- Inside the base of a small robot arm, a cable bundle starts to twist as the arm swings ±170°. This part carries the clamp that keeps the twist away from the sockets.
- It stands on the inner face of a 2 mm steel bottom cover, the datum for heights. The cover has two 4.5 mm holes, 10 mm apart in the front-to-back direction.
- The clamp is 12 mm wide and held by two M4 screws, one above the other, 41 mm apart and centred 57 mm above the cover. They enter from the back. The clamp's face lies 5 mm behind the rear cover hole.
- The harness may pull with 50 N in any direction.
- Free room: 88 mm above the cover, under a motor, and 30 mm forward of the clamp's face.
- Dry, closed space. 3,000 a year.

The post only has to hold two pairs of threads at right angles, so a plain length of flat bar will do. I saw it from 20 × 12 mm 6061-T6, then drill and tap it in a jig. A bent bracket would need less metal, but also nuts or inserts for the screws.

The 12 mm side matches the clamp. The 20 mm depth puts each foot thread 5 mm from an end face and leaves solid metal behind the clamp threads, which are 9.5 mm deep. At 83 mm high it covers the upper clamp foot and stays 5 mm below the motor.

The harness pull gives 50 N × 57 mm = 2.9 N m at the foot. Tipping sideways over a 6 mm half width, the two M4 screws share about 480 N, which is little for them. The bar needs no coating in a dry base, only deburring so that its edges do not cut cables.

The part in CadQuery (millimetres):

```python
"""Harness post. x points forward and z up from the middle of the base's underside: the cover's inner face lies at z = 5, the clamp's face at x = -64."""

import cadquery as cq

BOTTOM_Z = 5
CLAMP_W = 24
CLAMP_T = 1.5
CLAMP_B = 12
CLAMP_FOOT = 12
POST_X = -64
POST_W = 20
BASE_CLAMP_Z = 62

PITCH = {4: 0.7}
POINT = 0.3


def under(z):
    return cq.Plane(origin=(0, 0, z), xDir=(1, 0, 0), normal=(0, 0, -1))


def behind(x, z=0):
    """A face at x that looks back; its axes are -y and z."""
    return cq.Plane(origin=(x, 0, z), xDir=(0, -1, 0), normal=(-1, 0, 0))


def tap(d, depth):
    """The solid that a tapped hole takes away, down from the origin."""
    r = d / 2
    core = r - PITCH[d] / 2
    deep = depth + 2 * PITCH[d]  # how deep the drill's full diameter goes
    return (
        cq.Workplane("XZ")
        .polyline([(0, 0), (r, 0), (r, -depth), (core, -depth), (core, -deep), (0, -deep - 2 * POINT * core)])
        .close()
        .revolve(360, (0, 0, 0), (0, 1, 0))
        .val()
    )


POST_H = BASE_CLAMP_Z + CLAMP_W / 2 + CLAMP_T + CLAMP_FOOT + 0.5
CLAMP_HOLE = CLAMP_W / 2 + CLAMP_T + CLAMP_FOOT / 2 + 1
POST_FOOT_THREADS = [(POST_X + x, 0) for x in (5, POST_W - 5)]
POST_THREADS = [(0, BASE_CLAMP_Z + s * CLAMP_HOLE) for s in (1, -1)]  # for the clamp, reached from the back

foot_tap = tap(4, 9)
clamp_tap = tap(4, 9.5)

post = (
    cq.Workplane("XY", origin=(POST_X, 0, BOTTOM_Z))
    .box(POST_W, CLAMP_B, POST_H - BOTTOM_Z, centered=(False, True, False))
    .copyWorkplane(cq.Workplane(under(BOTTOM_Z)))
    .pushPoints(POST_FOOT_THREADS)
    .cutEach(lambda loc: foot_tap.moved(loc), True)
    .copyWorkplane(cq.Workplane(behind(POST_X)))
    .pushPoints(POST_THREADS)
    .cutEach(lambda loc: clamp_tap.moved(loc), True)
)

result = post
```
